Inside an aluminium rotor, 28 magnets of alternating polarity need a path for their flux from each to the next. Please design the part that gives it and carries them.

The rotor's bore is 78.0 mm. A ledge at its bottom, open to 73.2 mm, is our zero, and the rim rises to 13 mm. The magnets also stand on the ledge. They are 11 mm long and 6.5 mm wide, and their curved backs lie on a 73.9 mm circle. They send about 0.92 T into the air gap. The rotor turns at 2,340 rpm in dry indoor air. Output is 1,200 rotors a year.

Aluminium carries no flux, so this must be a closed ring of soft steel in the 2 mm between magnets and rotor. Mild steel S235 does it. Half of each magnet's flux turns each way, which gives 0.92 × 3.25 / 1.97 = 1.5 T in the wall, below saturation.

The outside is 77.94 mm and the bore 74 mm. That leaves a film of 0.03 mm for adhesive toward the rotor and 0.05 mm toward the magnets. The ring is 11 mm high, as long as the magnets, and stands on the same ledge.

A wall this thin would spring if it were clamped as a loose ring. It is turned inside and out while still part of the tube, then parted off and blackened against rust. Edges have 0.3 mm chamfers to start it into the bore.

The model, in CadQuery:

```python
"""Rotor yoke. Heights are measured from the rotor's rear face, so the ledge that the ring stands on is at z = 5."""

import cadquery as cq

EDGE = 0.3  # edge breaks and lead-ins
STATOR_Z = 5
MAGNET_L = 11
BACK_IRON_BORE, BELL_BORE = 74, 78  # the yoke between them carries the magnets' flux at under 1.6 T

yoke = (
    cq.Workplane("XY", origin=(0, 0, STATOR_Z))
    .circle((BELL_BORE - 0.06) / 2)
    .circle(BACK_IRON_BORE / 2)
    .extrude(MAGNET_L)
    .faces("<Z or >Z")
    .edges()
    .chamfer(EDGE)
)

result = yoke
```
